Design the piece that closes one end of an air cylinder and guides its rod. Measure from the inner face of the retaining ring (DIN 472, 18 x 1), against which air pushes the piece. While the ring is squeezed to go in, its lugs leave a 9.4 mm opening.

Inward from there, the tube has an 18 mm seat to 2.6 mm, then narrows to a 16 mm bore at 4.0 mm. Air enters through the bore's wall from 8.1 mm on. The rod is 7.97 mm, ground, and brings 9 N sideways.

The piece holds a rod seal 8 x 11.5 x 2.2, an O-ring 14 x 1 against the bore, and an elastic bumper: 13 mm flange 1 mm thick, 12 mm pad, 2 mm in all, its face at 8.0 mm. The piston's blow on that bumper peaks near 450 N. Proof pressure is 15 bar; the air is dry, with grease for life. Yearly need: 10,000.

All the working diameters are round one axis, so I turn the collar from 6061-T6 bar, with spigot, rod bore and grooves in one chucking. Anodising gives the rod a hard surface to run on, and I leave out a bush.

The 15.94 mm spigot does the centring. The 17.7 mm flange is only a stop, 2.4 mm thick, so 0.2 mm of end play lets the ring snap in. A 9.2 mm nose reaches 1.2 mm out through the ring and lengthens the bearing to about 4.2 mm of land: 9 / (8 × 4.2) = 0.27 MPa. Wear is still to be tested.

The rod seal's groove is 11.5 x 2.5 mm. The O-ring's root is 14.5 mm, which leaves 0.75 mm for a 1 mm cord. The bumper's flange snaps into a 13.1 mm undercut behind a 12.2 mm mouth. The collar ends at 7.8 mm, short of the air hole.

CAD program (OpenSCAD, mm):

```openscad
// Collar.

$fn = 96;

BORE = 16;
ROD = 8;
STROKE = 10;  // +1.0 / 0
TRAVEL = STROKE + 0.4;  // between the bumpers, so that no tolerance leaves the stroke short
LEAD_IN = 0.3;  // chamfer on what is put into something, and on what takes it
EDGE_BREAK = 0.15;
SEAL_RAMP = 20;  // degrees, on edges that a seal passes
BODY_L = 46;
SEAT_D = 18;  // for the collar's flange
SEAT_DEPTH = 5.4;
RING_LAND = LEAD_IN + 1.5;  // end face to ring groove: DIN 472 asks 1.5 of full bore
RING_T = 1;
PISTON_L = 7;
SPACER_L = 7;
STACK_L = PISTON_L + SPACER_L;
STOP_DEPTH = (BODY_L - STACK_L - TRAVEL) / 2;  // end face to the bumper's face
BUMPER_D = 13;
BUMPER_T = 2;
BUMPER_FLANGE_T = 1;
BUMPER_PAD_D = 12;
BUMPER_PROUD = 0.2;  // above the collar's face
COLLAR_AT = RING_LAND + RING_T;  // below the body's end face; the air holds it against the ring
COLLAR_PLAY = 0.2;  // toward its seat, so that the ring always snaps in
COLLAR_L = STOP_DEPTH - BUMPER_PROUD - COLLAR_AT;
COLLAR_D = BORE - 0.06;  // centres in the bore
FLANGE_D = SEAT_D - 0.3;  // only a stop: its rim stays clear of the seat
FLANGE_T = SEAT_DEPTH - COLLAR_AT - COLLAR_PLAY;
NOSE_D = 9.2;  // inside the 9.4 that the closed ring's lugs leave
NOSE_L = 1.2;
COLLAR_RAMP = 0.25;  // radial, for the gasket and the bore
SEAL_GROOVE_D = 11.5;
SEAL_GROOVE_W = 2.5;
SEAL_GROOVE_Z = 1;
GASKET_GROOVE_D = 14.5;  // 23% squeeze on a 1 mm cord
GASKET_GROOVE_W = 1.4;
GASKET_GROOVE_Z = 4.2;
RECESS_Z = COLLAR_L + BUMPER_PROUD - BUMPER_T;
RECESS_D = BUMPER_PAD_D + 0.2;
UNDERCUT_D = BUMPER_D + 0.1;
UNDERCUT_W = BUMPER_FLANGE_T + 0.1;
GASKET_CORD = 1;
eps = 0.01;

// Cuts the chamfer at the upper mouth of a hole, in the half section.
module lead_in(d, z) {
    translate([d / 2, z])
        polygon([
            [-eps, -LEAD_IN - eps],
            [LEAD_IN + eps, eps],
            [-eps, eps]
        ]);
}

module outline() {
    polygon([
        [ROD / 2 + EDGE_BREAK, -NOSE_L],
        [NOSE_D / 2 - EDGE_BREAK, -NOSE_L],
        [NOSE_D / 2, -NOSE_L + EDGE_BREAK],
        [NOSE_D / 2, 0],
        [FLANGE_D / 2 - EDGE_BREAK, 0],
        [FLANGE_D / 2, EDGE_BREAK],
        [FLANGE_D / 2, FLANGE_T - EDGE_BREAK],
        [FLANGE_D / 2 - EDGE_BREAK, FLANGE_T],
        [COLLAR_D / 2, FLANGE_T],
        [COLLAR_D / 2, COLLAR_L - COLLAR_RAMP / tan(SEAL_RAMP)],
        [COLLAR_D / 2 - COLLAR_RAMP, COLLAR_L],
        [ROD / 2, COLLAR_L],
        [ROD / 2, -NOSE_L + EDGE_BREAK]
    ]);
}

module half() {
    difference() {
        outline();
        translate([0, SEAL_GROOVE_Z])  // rod seal
            square([SEAL_GROOVE_D / 2, SEAL_GROOVE_W]);
        translate([GASKET_GROOVE_D / 2, GASKET_GROOVE_Z])  // tube gasket
            square([GASKET_CORD, GASKET_GROOVE_W]);
        translate([0, RECESS_Z]) {  // bumper, and the undercut for its flange
            square([RECESS_D / 2, BUMPER_T]);
            square([UNDERCUT_D / 2, UNDERCUT_W]);
        }
        lead_in(ROD, RECESS_Z);
        lead_in(RECESS_D, COLLAR_L);
    }
}

rotate_extrude()
    half();
```
